- Carrier between the two shells of a mini servo; it sets the positions of motor, sensor and gears.
- Datum: seam between the shells, at the centre; X toward the motor, Z up.
- Shells: both open 26 × 11.5 mm, to Z 1.1 above and Z −2.1 below. Screws of 1.2 × 5 pass up into the cover at (±11.75, ±4.5). The cover's tongue, 1.3 thick and 7.3 wide, stands at the −X end.
- Case tube, 4 across, centred, ends at Z −8.5; a 1.6 mm screw comes through it to Z −3.5.
- Motor: X 6.4, front at Z 0, 8 × 10 (along Y), bush 4 × 0.6 high.
- Sensor: X −6.5, top at Z 0, 9 across, key 1.6 wide toward −X, bush 2.6 × 1.1 high, shaft 1.4.
- Gear pin: 1 × 14, X 0, top at Z 12.2; the deck's end takes about 7 N sideways.
- Gears to support endwise: one on the pin, 10.9 across, underside Z 1.4; one on the sensor's shaft, underside Z 2.6.
- 100,000 a year.

One piece should locate all three axes, so motor, sensor and pin all seat here. It is moulded in ABS, 25.9 × 11.4 mm, and enters both shells with 0.05 mm a side, which lines them up with each other.

The plate is 1.1 mm thick with a 2 mm skirt below. Pockets in the skirt hold motor and sensor, and their bushes centre in holes with 0.02 mm of play. The skirt is cored out round the motor, the post and the screw heads.

Between sensor (to X −2.0) and motor (from X 2.4) there is just room for a post 3.7 across. It runs down to Z −8.5 with a 1.25 mm pilot hole for the case screw.

The pin stands in a blind hole down to Z −1.8. A ring supports the lower gear. A partial ring, cut away for that gear's rim, reaches past it to the upper one. Both end 0.07 mm short of the gears.

The part in FreeCAD (millimetres):

```python
"""Deck. Carries motor, potentiometer and gear pin, and pilots both shells"""

import math
import FreeCAD as App
import Part
from FreeCAD import Vector

WALL = 1.2
RIM_WALL = 1.0  # at the rebates that take the deck
DRAFT = 0.6  # degrees
LEAD_IN = 0.3
SLIP = 0.05  # a side, between pieces that locate each other
SNUG = 0.02  # play of the motor's and potentiometer's shafts in their bushes, and of these in the deck
PIN_PLAY = 0.01  # of the gear pin in its two seats
END_PLAY = 0.07  # at each of the three thrust faces of a stack
CENTRES = 6.5
OUT_X = -CENTRES
MOTOR_X = 6.4
LENGTH, WIDTH, SEAM = 28, 13.5, 19
ROOM_CORNER = 0.6
RECESS_DEPTH = 1.5
POST_D, POST_JOINT = 3.7, 10.5  # the case's tube meets the deck's post at this height above the case's base, from which SEAM counts too
SLOT_W = 7.4  # of the notch for the cover's tongue
TONGUE_T = 1.3  # at its root
DECK_T, SKIRT = 1.1, 2
THRUST_D = 3
HORSESHOE_D = 4.8
SIDE_RELIEF = 4.4  # the skirt is open beside the motor's round sides
CORE_OUT = (2.8, 2.4, 3.3)  # length, width and offset of the two pockets beside the post
END_RELIEF = (1.2, 3.6)  # depth and width of the notch behind the motor
SCREW_X = 11.75
SCREW_Y = 4.5
SCREW_ROOM = 1.3
SCREW_PLACES = [(i * SCREW_X, j * SCREW_Y) for i in (-1, 1) for j in (-1, 1)]
DECK_CLEAR = 1.3
CASE_SCREW = (1.6, 14)
CASE_PILOT = 1.25
TIP_ROOM = 0.7
STAGE_1 = dict(module=0.25, pinion=9, wheel=42, face=0.8, centres=MOTOR_X, angle=22.5, shift=0.4, addenda=(0.95, 1.05), backlash=0.08)
GEAR_GAP, WHEEL_GAP = 0.3, 0.4  # from a wheel to the housing, and to the next wheel
GEAR_1_Z = DECK_T + GEAR_GAP
GEAR_2_Z = GEAR_1_Z + STAGE_1["face"] + WHEEL_GAP
PIN_D = 1
PIN_Z = -1.8
WHEEL_R = STAGE_1["centres"] - STAGE_1["module"] * (STAGE_1["pinion"] / 2 + STAGE_1["shift"] - STAGE_1["addenda"][1])
MOTOR_D = 10
MOTOR_FLATS = 8
MOTOR_BUSH_D = 4
POT_D = 9
POT_KEY = (0.8, 1.6)
POT_BUSH_D = 2.6
POT_SHAFT_D = 1.4
UP, DOWN = Vector(0, 0, 1), Vector(0, 0, -1)


def block(length, width, height, base, corner=0):
    """A box that stands centred on the point base, with its upright edges rounded."""
    box = Part.makeBox(length, width, height, base - Vector(length / 2, width / 2, 0))
    if corner:
        box = box.makeFillet(corner, [e for e in box.Edges if e.BoundBox.ZLength > height / 2])
    return box


def motor_room(play=0.0):
    base = Vector(MOTOR_X, 0, -SKIRT)
    barrel = Part.makeCylinder(MOTOR_D / 2 + play, SKIRT, base)
    return barrel.common(block(MOTOR_FLATS + 2 * play, 2 * MOTOR_D, SKIRT, base))


def bore(d, depth, start, direction=UP, lead_in=LEAD_IN):
    """The room of a hole that enters at start and runs along direction, with its lead-in."""
    mouth = Part.makeCone(d / 2 + lead_in, d / 2, lead_in, start, direction)
    return mouth.fuse(Part.makeCylinder(d / 2, depth - lead_in, start + direction * lead_in, direction))


def rectangle(length, width, z):
    x, y = length / 2, width / 2
    return Part.makePolygon([Vector(-x, -y, z), Vector(x, -y, z), Vector(x, y, z), Vector(-x, y, z), Vector(-x, -y, z)])


length, width = LENGTH - 2 * (RIM_WALL + SLIP), WIDTH - 2 * (RIM_WALL + SLIP)
# The corners stay sharp here, as the screw notches and screw rooms take them away
inset = (DECK_T + SKIRT) * math.tan(math.radians(DRAFT))
deck = Part.makeLoft([
    rectangle(length - 2 * inset, width - 2 * inset, -SKIRT),
    rectangle(length, width, DECK_T),
], True, True)

# Pockets for the motor and the keyed potentiometer
deck = deck.cut(motor_room(SLIP))
motor_rim = [
    e for e in deck.Edges
    if e.CenterOfMass.z < -SKIRT + 0.01 and abs(e.CenterOfMass.x - MOTOR_X) < MOTOR_D / 2
]
deck = deck.makeChamfer(LEAD_IN, motor_rim)
deck = deck.cut(bore(POT_D + SLIP, SKIRT, Vector(OUT_X, 0, -SKIRT)))
deck = deck.cut(block(length / 2, POT_KEY[1] + 2 * SLIP, SKIRT, Vector(-length / 2, 0, -SKIRT)))

# Notch that the cover's tongue keys into
deck = deck.cut(block(2 * (TONGUE_T + SLIP), SLOT_W, 2 * SKIRT, Vector(-LENGTH / 2, 0, -SKIRT)))

# The skirt is cored out beside the post, round the motor and round the screw heads
cores = [
    block(SIDE_RELIEF, WIDTH, SKIRT, Vector(MOTOR_X, 0, -SKIRT)),
    block(2 * END_RELIEF[0], END_RELIEF[1], SKIRT, Vector(length / 2, 0, -SKIRT), ROOM_CORNER),
]
for j in (-1, 1):
    cores.append(block(CORE_OUT[0], CORE_OUT[1], SKIRT, Vector(0, j * CORE_OUT[2], -SKIRT), ROOM_CORNER))
    for i in (-1, 1):
        base = Vector(i * (SCREW_X + SCREW_ROOM), j * (SCREW_Y + SCREW_ROOM), -SKIRT)
        cores.append(block(4 * SCREW_ROOM, 4 * SCREW_ROOM, SKIRT, base, SCREW_ROOM))
for core in cores:
    deck = deck.cut(core)
deck = deck.removeSplitter()

# Post for the case screw
post_length = SEAM - POST_JOINT - SKIRT
post_tip_r = POST_D / 2 - post_length * math.tan(math.radians(DRAFT))
deck = deck.fuse(Part.makeCone(POST_D / 2, post_tip_r, post_length, Vector(0, 0, -SKIRT), DOWN)).removeSplitter()
deck = deck.cut(bore(CASE_PILOT, RECESS_DEPTH + CASE_SCREW[1] + TIP_ROOM - POST_JOINT, Vector(0, 0, POST_JOINT - SEAM)))

# Thrust faces: a ring under the first gear, a horseshoe that reaches past it to the second
ring = Part.makeCylinder(THRUST_D / 2, GEAR_1_Z - END_PLAY - DECK_T, Vector(0, 0, DECK_T))
horseshoe_h = GEAR_2_Z - END_PLAY - DECK_T
horseshoe = Part.makeCylinder(HORSESHOE_D / 2, horseshoe_h, Vector(OUT_X, 0, DECK_T))
horseshoe = horseshoe.cut(Part.makeCylinder(WHEEL_R + GEAR_GAP, horseshoe_h, Vector(0, 0, DECK_T)))
horseshoe = horseshoe.cut(block(
    HORSESHOE_D, HORSESHOE_D, horseshoe_h, Vector(OUT_X + POT_SHAFT_D / 4 + HORSESHOE_D / 2, 0, DECK_T)
))
deck = deck.fuse(ring).fuse(horseshoe).removeSplitter()

deck = deck.cut(bore(PIN_D + PIN_PLAY, GEAR_1_Z - END_PLAY - PIN_Z, Vector(0, 0, GEAR_1_Z - END_PLAY), DOWN))
deck = deck.cut(bore(POT_BUSH_D + SNUG, GEAR_2_Z, Vector(OUT_X, 0, 0)))
deck = deck.cut(bore(MOTOR_BUSH_D + SNUG, DECK_T, Vector(MOTOR_X, 0, 0)))

# The screws pass through notches that open toward the corners
for x, y in SCREW_PLACES:
    centre = Vector(x, y, 0)
    reach = Vector(math.copysign(2 * WALL, x), math.copysign(2 * WALL, y), 0)
    along = reach * (DECK_CLEAR / 2 / reach.Length)
    across = Vector(-along.y, along.x, 0)
    a, b = centre + across, centre - across
    notch = Part.Wire([
        Part.Arc(a, centre - along, b).toShape(),
        Part.LineSegment(b, b + reach).toShape(),
        Part.LineSegment(b + reach, a + reach).toShape(),
        Part.LineSegment(a + reach, a).toShape(),
    ])
    deck = deck.cut(Part.Face(notch).extrude(Vector(0, 0, DECK_T)))

result = deck.removeSplitter()
Part.show(result)
```
